On a robot's main axle, a gear wheel and a taper roller bearing must be kept a fixed distance apart.

- The axle is 110.02 mm in diameter.
- From the wheel's face to the bearing's inner ring is 49 mm. A shim of 1 mm, 110.2 × 121 mm, lies against the bearing and is peeled to set its preload.
- Another gear, 168 mm across, turns beside the axle at a centre distance of 150 mm.
- Axial load: up to 10 kN, from weight, tilting and preload together.
- Oil bath, no relative motion. 3,000 a year.

The piece is a plain ring, 48 mm long, which with the shim fills the 49 mm gap. Its end faces matter most, since any error in their parallelism tilts the bearing ring. They are turned and faced to length.

A bore of 110.2 mm slides over the axle with 0.18 mm of play. The outside is 121 mm, equal to the shim, so the shim is supported over its full face. It also leaves 5.4 mm to the neighbouring gear: 150 − 84.1 − 60.5.

The section is 1,960 mm², so 10 kN presses it with only 5 MPa. C45 needs no hardening for that, and the oil protects it from rust.

CAD program (build123d, mm):

```python
"""Axle spacer."""

import math
from collections import namedtuple
from build123d import *

Round = namedtuple("Round", "start outside inside edge teeth keys", defaults=((), 0.5, None, ()))  # steps: (d, to) or (d, end d, to)


def polar(radius, angle, centre=(0, 0)):
    return (centre[0] + radius * math.cos(math.radians(angle)), centre[1] + radius * math.sin(math.radians(angle)))


PRESSURE_ANGLE = 20
QUENCH_GROWTH = 0.001  # of a gear's diameter, at most


def shift_at(teeth, level):
    return teeth.shift + (level - teeth.datum) * math.tan(math.radians(teeth.cone)) / teeth.module


def backlash(teeth):
    """A gear on fixed centres is cut thinner by its running play and by all that the quench can add. A wedged pair has none."""
    return 0 if teeth.cone else round(teeth.play + QUENCH_GROWTH * teeth.module * teeth.count * math.tan(math.radians(PRESSURE_ANGLE)), 3)


AXLE_SPACER = Round(0, [(121, 48)], [(110.2, 48)])
PLANES = {"X": Plane.YZ, "Y": Plane.XZ, "Z": Plane.XY}


def point(axis, level, spot=(0, 0)):
    u, v = spot[:2]
    return Vector({"X": (level, u, v), "Y": (u, level, v), "Z": (u, v, level)}[axis])


def plane(axis, level):
    return PLANES[axis].offset(-level if axis == "Y" else level)


def on(axis, level=0, spot=(0, 0), side=1, turn=0):
    """The place of a piece whose own Z lies along that axis."""
    return Plane(point(axis, level, spot), point(axis, 0, polar(1, turn)), point(axis, side)).location


def revolved(axis, profile, spot=(0, 0)):
    """A solid of revolution from points (d, level); a third size is the radius of the arc that leads to the point."""
    with BuildPart() as part:
        with BuildSketch(Plane(on(axis, 0, spot) * Rot(90, 0, 0))):
            with BuildLine():
                for a, b in zip(profile, [*profile[1:], profile[0]]):
                    if len(b) > 2:
                        RadiusArc((a[0] / 2, a[1]), (b[0] / 2, b[1]), -b[2])
                    elif a[:2] != b[:2]:
                        Line((a[0] / 2, a[1]), (b[0] / 2, b[1]))
            make_face()
        revolve(axis=Axis(point(axis, 0, spot), point(axis, 1)))
    return part.part


def stepped(start, steps, edge, hollow=False):
    """The points (d, level) along a stepped shaft or bore, with a chamfer on each proud corner."""
    way, points = -1 if hollow else 1, []
    for k, step in enumerate(steps):
        first, last, end = step[0], step[-2], step[-1]
        before = way * (first - steps[k - 1][-2]) / 2 if k else math.inf
        after = way * (last - steps[k + 1][0]) / 2 if k + 1 < len(steps) else math.inf
        plain = len(step) == 2
        points += [(first - 2 * way * edge, start), (first, start + edge)] if plain and before > edge else [(first, start)]
        points += [(last, end - edge), (last - 2 * way * edge, end)] if plain and after > edge else [(last, end)]
        start = end
    return list(dict.fromkeys(points))


def diameter(steps, level):
    return next(step[0] for step in steps if level <= step[-1])


def keyway_top(key, bore):
    return round(bore / 2 + key.height - key.sunk + 0.2, 1)


def half_tooth(module, count, shift, backlash, radius):
    """Half the angle that an involute tooth takes at that radius."""
    pressure = math.radians(PRESSURE_ANGLE)
    local = math.acos(min(1, module * count / 2 * math.cos(pressure) / radius))
    return math.degrees((math.pi / 2 + 2 * shift * math.tan(pressure) - backlash / module) / count + math.tan(pressure) - pressure - math.tan(local) + local)


def tooth_gap(module, count, shift, backlash):
    """One flank of a gap that lies along X, from the root outward."""
    root, top = module * (count / 2 - 1.25 + shift), module * (count / 2 + 1.1 + shift)
    base = max(root, module * count / 2 * math.cos(math.radians(PRESSURE_ANGLE)))
    radii = [root] * (base > root) + [base, 0.6 * base + 0.4 * top, top]
    return [polar(r, 180 / count - half_tooth(module, count, shift, backlash, r)) for r in radii]


def gap_sketch(flank):
    other = [(u, -v) for u, v in flank]
    with BuildSketch() as sketch:
        with BuildLine():
            for side in (flank, other):
                ThreePointArc(*side[-3:])
                if len(side) > 3:
                    Line(*side[:2])
            Line(flank[0], other[0])
            Polyline(flank[-1], (flank[-1][0] + 1, 0), other[-1])
        make_face()
    return sketch.sketch


def tapered_gaps(teeth):
    """The gaps of a wedged pair's gear, which have no backlash."""
    with BuildPart() as gap:
        loft([plane("Z", level) * gap_sketch(tooth_gap(teeth.module, teeth.count, shift_at(teeth, level), 0)) for level in (teeth.start, teeth.end)], ruled=True)
    return [Rot(0, 0, 360 * (k + 0.5) / teeth.count) * gap.part for k in range(teeth.count)]


def key_place(shape, axis, key, level):
    return Plane(point(axis, level, (round(diameter(shape.outside, level)) / 2 - key.sunk, 0)), point(axis, 1), point(axis, 0, (1, 0))).location


def make_key(key):
    with BuildPart() as part:
        with BuildSketch():
            RectangleRounded(key.length, key.width, key.corner) if key.corner else SlotOverall(key.length, key.width)
        extrude(amount=key.height)
    return part.part


shape = AXLE_SPACER
axis = "Z"

end = shape.outside[-1][-1]
inside = stepped(shape.start, shape.inside, shape.edge, True) if shape.inside else [(0, shape.start), (0, end)]
with BuildPart() as part:
    add(revolved(axis, stepped(shape.start, shape.outside, shape.edge) + inside[::-1]))
    if (teeth := shape.teeth) and teeth.cone:
        add(tapered_gaps(teeth), mode=Mode.SUBTRACT)
    elif teeth:
        gap = gap_sketch(tooth_gap(teeth.module, teeth.count, teeth.shift, backlash(teeth)))
        with BuildSketch(plane(axis, teeth.start)):
            with PolarLocations(0, teeth.count, 180 / teeth.count):
                add(gap)
        extrude(amount=teeth.end - teeth.start, dir=point(axis, 1), mode=Mode.SUBTRACT)
    for key, level in shape.keys:
        if level is None:
            with BuildSketch(plane(axis, shape.start)):
                Rectangle(keyway_top(key, shape.inside[0][0]), key.width, align=(Align.MIN, Align.CENTER))
            extrude(amount=end - shape.start, dir=point(axis, 1), mode=Mode.SUBTRACT)
        else:
            add(key_place(shape, axis, key, level) * make_key(key), mode=Mode.SUBTRACT)

result = part.part
```
